- Keeps gear grease from being flung into the motor of a robot joint.
- Lies on a spacer ring, 40 mm outside and 0.3 thick, on the end face of the gear's fixed ring, which is also 40 mm across.
- Eight M2.5 x 10 button-head screws on a 35 mm circle, the first at 22.5°, hold gear, spacer and baffle together. Heads are 1.4 mm high; at least 4 mm of thread must engage below the 5 mm thick gear ring.
- A hub 11 mm across turns through the middle at up to 1500 rpm and is already in place at assembly.
- Motor windings begin 3.7 mm above the gear's face.
- No load but splashed grease.
- 800 a year.

With no load to carry, the baffle can be as thin as it stays flat: 0.3 mm stainless steel 304, cut by laser. The outline and all holes come in one cut, with no tool to pay for.

Thinness helps the stack. Spacer, baffle and screw head come to 0.3 + 0.3 + 1.4 = 2.0 mm, which leaves 1.7 mm to the windings. The screws keep 10 − 5 − 0.6 = 4.4 mm of thread.

The bore is 12 mm, so the sheet slips over the hub and leaves a gap of 0.5 mm all round. That is narrow enough to hold back thick grease and wide enough never to rub. The outside is 40 mm, as the gear ring, and the eight screw holes are 2.9 mm.

CAD program (FreeCAD, mm):

```python
"""Grease baffle."""

import math

import FreeCAD as App
import Part
from FreeCAD import Vector

SPLINE_OD = 40
SPLINE_PCD = 35
BAFFLE_T = 0.3
BAFFLE_BORE = 12
CLEAR = {1.6: 1.8, 2: 2.4, 2.5: 2.9, 3: 3.4, 4: 4.5, 5: 5.5}  # clearance holes


def polar(r, angles):
    return [(r * math.cos(math.radians(a)), r * math.sin(math.radians(a))) for a in angles]


SPLINE_HOLES = polar(SPLINE_PCD / 2, [22.5 + 45 * k for k in range(8)])


def holes(places, z, d, depth):
    """Cutters for holes from the face at z downward."""
    return [Part.makeCylinder(d / 2, depth, Vector(x, y, z - depth)) for x, y in places]


bore = BAFFLE_BORE

part = Part.makeCylinder(SPLINE_OD / 2, BAFFLE_T)
part = part.cut(holes([(0, 0)], BAFFLE_T, bore, BAFFLE_T))
part = part.cut(holes(SPLINE_HOLES, BAFFLE_T, CLEAR[2.5], BAFFLE_T))

result = part
Part.show(result)
```
